A thin curved cover closes the recess round each corner scanner of a driverless truck. It needs something to screw to at both of its flat ends: two places a corner, four a truck, 1,200 a year.

The recess has a steel roof 190 mm above the ground and no wall behind the cover's ends. The cover is 1.9 mm sheet and hangs from z 189 down to z 72. At each end it has two holes for M4 x 8 button-head screws, one above the other at z 109 and 149, 7.5 mm in from the vertical edge. The scanner looks out in a plane 50 mm above the ground, and nothing may come down into it. Allow for a kick of 200 N at the lower screw. The recess is painted together with the chassis.

Only the roof is there to hold on to, so the lug is a plain strip that hangs from it by a weld. It is 15 mm wide, which puts the screws on its centre line, and 92 mm long. It ends at z 98, 11 mm below the lower screw and 48 mm above the scanner's view.

It is cut from 6.35 mm S235 plate and tapped M4 right through. The screw has 6.1 mm left after the cover's sheet, so it uses nearly the whole thread and doesn't stick out behind.

The kick bends the strip most at the roof: 200 N x 81 mm on 101 mm³ gives 161 MPa, below the steel's 235. At the upper hole it is about 108 MPa. Thinner strip would lose both thread and strength. Welded in before painting, it needs no finish of its own.

The cover lies flat on the strip's front up to 1 mm below the roof, which leaves no room for a fillet on the side that the kick pulls open, and a weld of 3 mm throat round the back and sides alone would see about 236 MPa, with nothing in hand. So the strip's front top edge has a bevel of 3 x 3 mm over the whole width, which is filled with weld and ground flush, with a fillet along the back. The roof sheet ends 1.1 mm short of the strip's front, so the front weld also takes in the lower edge of the truck's skirt, 0.5 mm beyond the sheet. The front weld then takes 16,200 N mm / 4.85 mm = 3,340 N on 45 mm², about 74 MPa.

CAD program (build123d, mm):

```python
"""Scanner cover lug. Hangs from the roof of a scanner's recess."""

from build123d import *

T2 = 1.9
T6 = 6.35
Y = Vector(0, 1, 0)
NOTCH_TOP = 190
SCANNER_COVER_SCREWS = (109, 149)
SCANNER_LUG_W = 15
SCANNER_LUG_Z = 98
SCANNER_LUG_BEVEL = 3  # for the front weld, which is ground flush to let the cover lie flat


def rectangle(u0, u1, v0, v1, radius=0):
    return [(u0, v0, radius), (u1, v0, radius), (u1, v1, radius), (u0, v1, radius)]


def outline(plane, points, holes=(), windows=()):
    """A sketch from corners (u, v) or (u, v, radius), less round holes (u, v, diameter) and windows."""
    with BuildSketch(plane) as sketch:
        for corners, mode in [(points, Mode.ADD), *[(w, Mode.SUBTRACT) for w in windows]]:
            with BuildSketch(mode=mode) as part:
                Polygon(*[p[:2] for p in corners], align=None)
                for p in corners:
                    if len(p) > 2 and p[2]:
                        fillet(part.vertices().sort_by_distance((p[0], p[1], 0))[0], p[2])
        for u, v, d in holes:
            with Locations((u, v)):
                Circle(d / 2, mode=Mode.SUBTRACT)
    return sketch.sketch


def along(y=0.0):
    """The plane of x and z; sketches on it are extruded toward +Y."""
    return Plane.XZ.offset(-y)


with BuildPart() as part:
    extrude(outline(along(T2), rectangle(-SCANNER_LUG_W / 2, SCANNER_LUG_W / 2, SCANNER_LUG_Z, NOTCH_TOP), [(0, z, 4) for z in SCANNER_COVER_SCREWS]), T6, dir=Y)
    chamfer(part.edges().sort_by_distance((0, T2, NOTCH_TOP))[0], SCANNER_LUG_BEVEL)

result = part.part
```
